Behind a loader's beam, a plastic energy chain 75 mm wide lies down and lifts off again as the carriage runs. This tray carries the outer part of its lower run. Measured from the end of the guide channel that it continues, brackets 40 mm wide support it at 480 and 1,060 mm, and the chain lies flat out to 1,252 mm when the carriage is on its hard stop. The guide is 88 mm wide outside, of 1.5 mm sheet steel. Chain and cables weigh up to 40 N per metre, both runs together. Chips fall in, and 150 are needed a year.

The chain needs a flat floor and two side walls, so a folded channel does it. It is 1.5 mm DC01, 88 mm wide outside like the guide, so that the two can be butt welded. Inside it is 85 mm, which gives the chain 5 mm on each side.

The walls are 30 mm high. They keep the chain in line and also make the sheet a beam. Over the 580 mm between brackets, 40 N/m bends it with 1.7 N m, about 2 MPa, so thicker sheet would only add mass.

At 1,260 mm long, the tray still supports the last flat link at the hard stop, with 8 mm to spare. The loop itself hangs free beyond. The outer end is left open, so the loop can pass and chips can be swept out. The tray is painted after it is welded to guide and brackets.

CAD program (build123d, mm):

```python
"""Chain tray. x is 0 at its open outer end; the end that meets the guide, from which the brackets are measured, is at x = 1260."""

from functools import cache
from build123d import *

NEAR = (1, 0, 0)
SHEET, SHEET_R = 1.5, 2
TRAY_X = (-3130, -1060)
TRAY_W = 88
TRAY_H = 30
GUIDE_X = -1870


def folded(points, t=SHEET, r=SHEET_R):
    """The section of a sheet with square bends: the points follow one face, and the metal lies to their left."""
    face = [Vector(p) for p in points]
    ways = [(b - a).normalized() for a, b in zip(face, face[1:])]
    lefts = [Vector(-w.Y, w.X) * t for w in ways]
    other = [p + a + b for p, a, b in zip(face, [Vector(), *lefts], [*lefts, Vector()])]
    with BuildSketch() as section:
        Polygon(*face, *other[::-1], align=None)
        for k in range(1, len(face) - 1):
            radii = (r + t, r) if ways[k - 1].cross(ways[k]).Z > 0 else (r, r + t)
            for corner, radius in zip((face[k], other[k]), radii):
                fillet(section.vertices().sort_by_distance(corner)[0], radius)
    return section.sketch


def channel(height, low_lip, high_lip):
    return Plane.YZ * folded([(-height / 2, low_lip), (-height / 2, 0), (height / 2, 0), (height / 2, high_lip)])


@cache
def make_chain_tray():
    with BuildPart() as tray:
        extrude(channel(TRAY_W, TRAY_H, TRAY_H), GUIDE_X - TRAY_X[0], dir=NEAR)
    return tray.part


result = make_chain_tray()
```
